Any one of three poles, or a push button, must be able to release a 250 A breaker's latches through this single bar, which spans all three phases and must insulate them from each other. About its axis (x across, y toward the line end, z to the front) it turns up to 12° in 6.2 mm bearings; at x 0 and ±35 an M3 setting screw pushes it toward the line end from y -10.7 at z 14, and a steel armature 1.5 mm thick hangs from it at y -5.5 to -4. It carries two 1.5 mm steel latches at x ±9.6, which let go after 5° and take about 130 N·mm to turn, the button presses down at (42, 21), and a return spring pushes up at (-48.4, 8). The spring-loaded cradle that the latches hold pulls each of them toward the front with up to 50 N, against steel forks round the bar at x ±16; plan for 2,000 a year.

Because the bar touches parts of all three phases, it is moulded in BMC, an insulating thermoset. It is pressed round the tangs of the two latches and three armatures, so their positions are set by the mould.

The shaft is 6 mm in diameter. An outer pole has to twist it to reach the latches, and 16 x 130 / (π x 6³) gives 3 MPa. The latches' pull, 6.5 mm inside the forks, bends it harder: 32 x 50 x 6.5 / (π x 6³) gives 15 MPa, still far below the 80 MPa or so at which BMC breaks.

Each pole has an upright finger, 9.8 mm wide and 6 mm thick, that stands 0.4 mm clear of its setting screw. The screw needs 130 / 14 = 9.3 N, which bends the finger's root with 9.3 x 11.5 / 59 = 1.8 MPa. The weakest place is beside the armature's tang, where two webs 2 mm wide and 5 mm high join the finger to the shaft: 130 x 6 / (4 x 5²) gives 7.8 MPa, which BMC also bears.

An arm at one end reaches under the button, where 130 / 21 = 6 N is enough. A short arm at the other end has a peg that centres the return spring.

The mould parts on the bar's axis, so fingers and arms taper away from it by 1°. Slides from the load end clear the armatures' shoulders and fill the room under the latches' hooks, which BMC must not enter.

The model, in build123d:

```python
"""Trip bar. The latches and the three armatures are moulded in; each pole has a finger, which the screw in its bimetal pushes. It lets go at about 130 N mm and 5 degrees."""

from math import acos, sin, tan
from build123d import *

SIDES = (-1, 1)
PHASE_PITCH = 35
PHASES = (-PHASE_PITCH, 0, PHASE_PITCH)
MAIN_SPLIT = 38
BUTTON_X = 42
BUTTON_Y = -14
DRAFT = 0.6
TRIP_BAR = Vector(-35, MAIN_SPLIT)
MECH_T = 1.5
TRIP_BAR_D = 6
TRIP_PAD = 2.5
TRIP_SCREW_Z = 52
FINGER_W, FINGER_SPAN, FINGER_DRAFT = 9.8, (-10.5, -4.5), 1
LATCH_X = 9.6
LATCH_Z = 46.5
LATCH_BITE = 0.7
CRADLE_TAIL = -36.2
ARMATURE_Y = -5.5
ARMATURE_L = 28
RETURN_SPRING_X = -48.4
RETURN_SPRING_Y = 8
MAGNET_W = 23
MAGNET_TOP = 28


def outline(points, plane=Plane.XY):
    """A sketch inside these corners; a third number is a corner's radius."""
    if sum(a[0] * b[1] - a[1] * b[0] for a, b in zip(points, points[1:] + points[:1])) < 0:
        points = points[::-1]
    corners, edges, ends = [Vector(*p[:2]) for p in points], [], []
    for k, (p, given) in enumerate(zip(corners, points)):
        if len(given) < 3:
            ends.append((p, p))
            continue
        u, v = (corners[k - 1] - p).normalized(), (corners[(k + 1) % len(corners)] - p).normalized()
        r, half = given[2], acos(u.dot(v)) / 2
        ends.append((p + u * (r / tan(half)), p + v * (r / tan(half))))
        edges.append(Edge.make_three_point_arc(ends[-1][0], p + (u + v).normalized() * (r / sin(half) - r), ends[-1][1]))
    edges += [Edge.make_line(a[1], b[0]) for a, b in zip(ends, ends[1:] + ends[:1]) if (a[1] - b[0]).length > 1e-6]
    face = Face(Wire(edges))
    return plane * (face if face.normal_at().Z > 0 else -face)


def oblong(x0, x1, y0, y1, plane=Plane.XY, r=0):
    return outline([(*p, r) if r else p for p in ((x0, y0), (x1, y0), (x1, y1), (x0, y1))], plane)


def disc(x, y, d, plane=Plane.XY):
    return plane * Face(Wire.make_circle(d / 2, Plane((x, y, 0))))


def both_sides(half):
    """A path or outline from its right half."""
    return [(-p[0], *p[1:]) for p in half[::-1]] + list(half)


def level(z):
    return Plane.XY.offset(z)


def side_at(x):
    return Plane.YZ.offset(x)


def drafted(sketch, amount, angle=DRAFT):
    """A sketch extruded so that its walls lean in by the draft angle."""
    plane = Plane(sketch)
    way = plane.z_dir * (1 if amount > 0 else -1)
    solid = Solid.extrude(sketch, plane.z_dir * amount)
    return solid.draft([f for f in solid.faces() if abs(f.normal_at().dot(way)) < 0.5], Plane(plane.origin, z_dir=way), angle)


CUT = Mode.SUBTRACT


def latch_outline(plane=Plane.XY):
    """A hook on a waisted tang; at a reset the cradle's web rides down its slope."""
    catch, web = LATCH_Z - TRIP_BAR.Y, CRADLE_TAIL + MECH_T - TRIP_BAR.X
    return outline([(1.5, -TRIP_PAD), (5, -TRIP_PAD), (4, 0, 1), (5, TRIP_PAD), (5, catch + 3.3, 1), (2.6, catch + 3.3, 1), (web - LATCH_BITE, catch + 0.6), (web - LATCH_BITE, catch),
                    (web + 0.1, catch), (web + 0.1, 3.2), (1.5, 3.2)], plane)


def armature_plane(x):
    return Plane((x, ARMATURE_Y + MECH_T, 0), x_dir=(1, 0, 0), z_dir=(0, -1, 0))


def armature_outline(plane=Plane.XY):
    """A plate that spans the magnet's legs, on a waisted tang."""
    half, shoulder = MAGNET_W / 2 - 0.2, MAGNET_TOP - TRIP_BAR.Y
    return outline(both_sides([(half, -ARMATURE_L, 1), (half, shoulder, 1), (3, shoulder + 3, 1), (3, -1.5, 0.8), (2, 0, 0.8), (3, 1.5, 0.8), (3, TRIP_PAD + 1)]), plane)


pads = [(x - 5, x + 5, FINGER_SPAN[0] - 0.1, 0) for x in PHASES] + [(-LATCH_X - 3, LATCH_X + 3, 0, 7), (BUTTON_X - 6, BUTTON_X + 2, -4, 5), (-BUTTON_X - 3, 3 - BUTTON_X, -4, RETURN_SPRING_Y + 3)]
with BuildPart() as bar:
    extrude(disc(0, 0, TRIP_BAR_D, Plane.YZ), BUTTON_X, both=True)
    for pad in pads:
        for s in SIDES:
            add(drafted(oblong(*pad), s * TRIP_PAD, 1))
    add(drafted(oblong(BUTTON_X - 4, BUTTON_X + 2, 0, BUTTON_Y - TRIP_BAR.X + 3), TRIP_PAD, 1))  # the trip button presses this arm
    add(drafted(oblong(RETURN_SPRING_X - 1.8, -BUTTON_X, RETURN_SPRING_Y - 2.5, RETURN_SPRING_Y + 2.5), -TRIP_PAD, 1))  # and its spring lifts this one
    add(drafted(disc(RETURN_SPRING_X, RETURN_SPRING_Y, 2.3, level(-TRIP_PAD)), -1.5, 5))
    for x in PHASES:
        add(drafted(oblong(x - FINGER_W / 2, x + FINGER_W / 2, *FINGER_SPAN, level(TRIP_PAD)), TRIP_SCREW_Z - TRIP_BAR.Y + 1, FINGER_DRAFT))
        extrude(armature_outline(armature_plane(x)), MECH_T, mode=CUT)
    extrude([latch_outline(side_at(s * LATCH_X)) for s in SIDES], MECH_T / 2, both=True, mode=CUT)

result = bar.part
```
